Each of our drone's two fins needs closing at the top and at the foot. Please make it one shape for all four places, 96 a year. The top stays shut for good. The foot has to open now and then, because the rudder's servo sits behind it.

The fin's section is symmetrical: 230 mm from front to rear, 96 mm thick at the front and at the rear, about 118 mm at its thickest, with 46 mm radii at the front corners. Its skin is 0.3 mm aluminium and ends 12 mm short of the fin's end. At the rear a 0.46 mm channel lies inside the skin, with 18 mm flanges. The first 25 mm inside the skin are free.

Rain and airflow are all it has to stand.

Four identical closures with a spigot and screw bosses suit sintered PA12: no tooling, and the fin's profile comes out to about 0.3%, which is 0.7 mm over its length.

The visible part is 12 mm deep and flush with the skin, with a 1.5 mm end wall. A spigot goes 15 mm further inside the skin. It is 0.1 mm clear for adhesive, and it steps in at the rear to pass inside the channel's flanges. Sintering scatters by more than that 0.1 mm, so each spigot is tried in its fin and sanded where it binds. Everything is hollow from the spigot's side, so the powder falls out.

At the top the cap is bonded. At the foot a single tapping screw through the skin holds it, with the spigot taking any side load. For that there is a 14 mm wide boss with a 3.3 mm pilot hole, 160 mm behind the front. I put one on each flank: the section is symmetrical, so the same cap then fits the left and the right fin.

Rain gets into the fin through the channel's opening for the rudder's pushrod, and a closed foot cap would hold it like a cup, over 20 mm deep in its lowest corner. The fin leans, so that is the rear corner on the flank that faces the aircraft's middle. A 5 mm drain hole goes through the end wall there, 8 mm from the rear and 40 mm off the section's centreline, and leaves only about 1 mm of water there. Ahead of the screw boss on that flank up to 2.5 mm can stand, some 0.2 ml. The left and the right fin need the hole on opposite flanks of the cap, so every cap has one at both rear corners.

The top caps have to be closed. Before bonding, lay the end wall on tape and fill both holes from inside with the adhesive, spread a little over their edges.

CAD program (build123d, mm):

```python
"""Fin cap."""

import math
from dataclasses import dataclass
from build123d import *

SKIN = 0.46
FOIL = 0.3
TAIL_PLY = 3
GAP = 0.1  # bond line
SHELL = 1.5
SPIGOT = 15
PILOT = 3.3
FIN_H = 782
FIN_CAP = 12
FIN = [(230, -48), (95, -62, 400), (0, -48, 46), (0, 48, 46), (95, 62, 400), (230, 48)]
CAP_SCREW = 160
CAP_DRAINS, DRAIN = [(222, -40), (222, 40)], 5  # the lowest corner of either fin's foot; filled with adhesive at the top
SPAR_FLANGE = 18


@dataclass(frozen=True)
class Surface:
    """A control surface. Its section is measured from the hinge line."""

    fixed: tuple  # the section ahead of it
    hinge: tuple  # the hinge line in that section
    nose: float
    keel: float  # where the flat side meets the nose
    back: tuple  # from the top of the groove's rear wall round to the foot of the trailing edge
    length: float
    lead: float  # from each end to its outer hinge
    throw: float
    skin: float = FOIL  # of the section ahead of it, like the next two
    web: float = SKIN
    ply: float = TAIL_PLY


RUDDER = Surface(tuple(FIN), (254.5, -25), 22, -26.6, ((50, 62), (130, 47), (130, 3)), FIN_H, 70, 20)
Z = Vector(0, 0, 1)
CUT = Mode.SUBTRACT


def along(a, b, distance):
    """The point so far from corner a toward corner b."""
    length = math.dist(a[:2], b[:2])
    return tuple(p + (q - p) * distance / length for p, q in zip(a[:2], b[:2]))


def inset(corners, depth, closed=True):
    """A clockwise line of corners, moved in by depth; the radii follow."""
    points, out = [Vector(*c[:2]) for c in corners], []
    for k, (corner, p) in enumerate(zip(corners, points)):
        before, after = (p - points[k - 1]).normalized(), (points[(k + 1) % len(points)] - p).normalized()
        if not closed:
            before, after = (after if k == 0 else before), (before if k == len(points) - 1 else after)
        q = p + (before + after).cross(Z) * (depth / (1 + before.dot(after)))
        radius = corner[2] + math.copysign(1, before.cross(after).Z) * depth if len(corner) > 2 else 0
        out.append((q.X, q.Y, radius) if radius > 0.2 else (q.X, q.Y))
    return out


def outline(corners):
    """The face inside corners (x, y) or (x, y, radius)."""
    points, turns = [Vector(*c[:2]) for c in corners], []
    for k, (corner, p) in enumerate(zip(corners, points)):
        a, b = (points[k - 1] - p).normalized(), (points[(k + 1) % len(points)] - p).normalized()
        half, radius = math.radians(a.get_angle(b)) / 2, corner[2] if len(corner) > 2 else 0
        reach = radius / math.tan(half)
        turns.append([p + a * reach, p + (a + b).normalized() * (radius / math.sin(half) - radius), p + b * reach] if radius else [p])
    edges = []
    for turn, following in zip(turns, turns[1:] + turns[:1]):
        if len(turn) == 3:
            edges.append(Edge.make_three_point_arc(*turn))
        if (turn[-1] - following[0]).length > 1e-6:
            edges.append(Edge.make_line(turn[-1], following[0]))
    return Face(Wire(edges))


def slab(face, z0, z1, plane=Plane.XY, mode=Mode.ADD):
    extrude(plane.offset(min(z0, z1)) * face, amount=abs(z1 - z0), dir=plane.z_dir, mode=mode)


def block(x0, x1, y0, y1, z0, z1, mode=Mode.ADD):
    with Locations(((x0 + x1) / 2, (y0 + y1) / 2, (z0 + z1) / 2)):
        Box(abs(x1 - x0), abs(y1 - y0), abs(z1 - z0), mode=mode)


def rounds(points, diameter, z0, z1, plane=Plane.XY, mode=Mode.ADD):
    with Locations(*(plane.location * Pos(x, y, (z0 + z1) / 2) for x, y in points)):
        Cylinder(diameter / 2, abs(z1 - z0), mode=mode)


def holes(points, diameter, z0, z1, plane=Plane.XY):
    rounds(points, diameter, z0, z1, plane, CUT)


UNDER = Plane.XZ  # sketch in (aft, along the fin); its normal points to the flank at -y


def former(s):
    """What fills the fixed section ahead of a surface: stepped down at the rear to enter the channel spar."""
    outer, inner = inset(s.fixed, s.skin + GAP), inset(s.fixed, s.skin + s.web + 2 * GAP)
    low = [(*inner[0], 2), along(inner[0], inner[1], SPAR_FLANGE), along(outer[0], outer[1], SPAR_FLANGE + 2)]
    high = [along(outer[-1], outer[-2], SPAR_FLANGE + 2), along(inner[-1], inner[-2], SPAR_FLANGE), (*inner[-1], 2)]
    return outline([*low, *outer[1:-1], *high])


def cap(s, thickness):
    """A cap whose outer face is z = 0, with a spigot for the skin; hollow from the spigot's side."""
    slab(outline(s.fixed), 0, thickness)
    slab(former(s), thickness, thickness + SPIGOT)
    slab(outline(inset(s.fixed, s.skin + s.web + SHELL)), SHELL, thickness + SPIGOT, mode=CUT)


with BuildPart() as part:
    cap(RUDDER, FIN_CAP)
    for way in (-1, 1):
        block(CAP_SCREW - 7, CAP_SCREW + 7, way * 42, way * 54, SHELL, FIN_CAP + SPIGOT)
    holes([(CAP_SCREW, FIN_CAP + SPIGOT / 2)], PILOT, -70, 70, UNDER)
    holes(CAP_DRAINS, DRAIN, -1, SHELL + 1)

result = part.part
```
